We need the top of a pipette's plunger knob. The thumb presses it for hours, and the fingers turn it to set the volume. It sits on the dial and must turn with it. The service bench has to lift it off with a fingernail to reach the calibration screw, and put it back.

Measure from the dial's top face. The dial's disc is 15.2 mm across and 1.2 thick; its lower edge is chamfered from 15.2 at −0.7 to 14.5 at −1.2. On top stand two opposite lugs, 2 mm wide and 1 high, between 3.6 and 5.2 mm from the axis. The screw's head is 4.7 mm across and 1.4 high. The knob's shell, 16.8 mm across, and its lock slider reach up to −2.1 and do not turn with the dial. Only the slider's three teeth go higher: locked, they stand in notches of the dial's crown, 14 mm across under the disc, and reach −1.5, out to 7.55 mm from the axis.

Design for 30 N from the thumb and 0.15 N·m of twist. It is wiped with 70% ethanol and comes off with the knob before steaming. Volume is 20,000 a year.

Fingernail removal rules out screws and glue, so the cap snaps on. It is moulded in PP, which bends without cracking and stands ethanol.

Three beads, each 50 degrees long and 0.35 high, catch the dial's chamfer. Their holding face leans 35 degrees from the axis, so an upward pull slides them off. The same beads let the cap strip off a plain core: 0.7 / 15.3 is a stretch of 4.6%. At 17.5 mm the rim overhangs the shell by 0.35 all round, which gives the nail an edge. It ends 0.3 mm above the lock slider's lip, but the slider's teeth rise inside it. A bead that began at the rim's end, with a 0.1 land at its tip, would have its lower face at −1.64 where the teeth end, 7.55 mm from the axis, and a locked tooth would run 0.14 mm into it. So the beads begin 0.3 mm above the rim's end and have no land: their lower face is at −1.39 there and clears the teeth by 0.11. This lead-in leans 43 degrees from the axis instead of 31, so at a friction of 0.25 the cap takes about half as much push again to snap on.

The top is a shallow dome, 1.1 thick. Under it a ring, 8 mm inside and 10 outside, stands on the dial and takes the thumb's force at 30 / 24 = 1.2 MPa, clear of the screw. Two gaps of 2.1 mm in this ring fit over the lugs. At 0.15 N·m each lug carries 150 / (2 × 4.5) = 17 N on about 1 mm², roughly half of PP's yield.

CAD program (FreeCAD, mm):

```python
"""Cap, from its lower end; the dial's top face is at 1.8."""

import math

import FreeCAD as App
import Part
from FreeCAD import Vector

LENGTH = 240
TIP_SEAT = 7
TIP_L = 50
CONE_Z = TIP_L - TIP_SEAT  # the cone's end, from which the pipette's heights count
COUNTER_Z = CONE_Z + 222.6
DIGIT_PITCH = 3.7
DIAL_Z = COUNTER_Z + 2 * DIGIT_PITCH
CROWN_Z = 4
CROWN_T = 1.6
HUB_D = 10
DIAL_D = 15.2
DIAL_T = 1.2
CAP_Z, CAP_D, CAP_RIM, CAP_WALL, LUG_W = CONE_Z + 235, 17.5, 2.4, 1.1, 2
BEADS, BEAD_ARC, BEAD, BEAD_RISE = 3, 50, 0.35, 0.5  # they hold the dial's chamfer at 35 degrees, so a nail lifts the cap
BEAD_Z = 0.3  # the beads begin here, so that their lead-in clears the locked slider's teeth

ORIGIN, AXIS = Vector(0, 0, 0), Vector(0, 0, 1)


def dome_radius(x, drop):
    """Radius of an arc that leaves the axis level and has dropped by drop at x."""
    return (x**2 + drop**2) / (2 * drop)


def dome_arc(z, radius, x):
    """Arc in the XZ plane from its apex on the axis at z out to x."""
    angle = math.asin(x / radius)
    points = [Vector(radius * math.sin(a), 0, z - radius * (1 - math.cos(a))) for a in (0, angle / 2, angle)]
    return Part.Arc(*points).toShape()


r, bore, top = CAP_D / 2, DIAL_D / 2 + 0.05, CONE_Z + LENGTH - CAP_Z
under, seat = (DIAL_Z + CROWN_Z + CROWN_T + t - CAP_Z for t in (0, DIAL_T))

foot = under + 0.05 * BEAD_RISE / BEAD
points = [(bore, BEAD_Z), (r - 0.5, BEAD_Z), (r - 0.5, foot + BEAD_RISE), (bore, foot + BEAD_RISE), (bore - BEAD, foot), (bore, BEAD_Z)]
bead = Part.Face(Part.makePolygon([Vector(x, 0, z) for x, z in points])).revolve(ORIGIN, AXIS, BEAD_ARC)

# the rim's rounding touches the outer wall and the dome
fillet = 1
outer = dome_radius(r, top - CAP_RIM)
inner = dome_radius(bore, top - CAP_WALL - seat - 0.1)
angle = math.acos((r - fillet) / (outer - fillet))
centre = Vector(r - fillet, 0, top - outer + (outer - fillet) * math.sin(angle))
rounding = [centre + Vector(math.cos(a), 0, math.sin(a)) * fillet for a in (0, angle / 2, angle)]

half = Part.Wire([
    Part.makeLine(Vector(bore, 0, seat + 0.1), Vector(bore, 0, 0)),
    Part.makeLine(Vector(bore, 0, 0), Vector(r, 0, 0)),
    Part.makeLine(Vector(r, 0, 0), rounding[0]),
    Part.Arc(*rounding).toShape(),
    dome_arc(top, outer, rounding[2].x),
    Part.makeLine(Vector(0, 0, top), Vector(0, 0, top - CAP_WALL)),
    dome_arc(top - CAP_WALL, inner, bore),
])
cap = Part.Face(half).revolve(ORIGIN, AXIS, 360)

beads = [bead.rotated(ORIGIN, AXIS, i * 360 / BEADS) for i in range(BEADS)]

# this ring takes the thumb's force to the dial, and its gaps drive the dial's lugs
ring = Part.makeCylinder(HUB_D / 2, 1.9, Vector(0, 0, seat))
ring = ring.cut(Part.makeCylinder(HUB_D / 2 - 1, 1.9, Vector(0, 0, seat)))
ring = ring.cut(Part.makeBox(CAP_D, LUG_W + 0.1, 1.9, Vector(-CAP_D / 2, -(LUG_W + 0.1) / 2, seat)))

result = cap.multiFuse(beads + [ring]).removeSplitter()
Part.show(result)
```
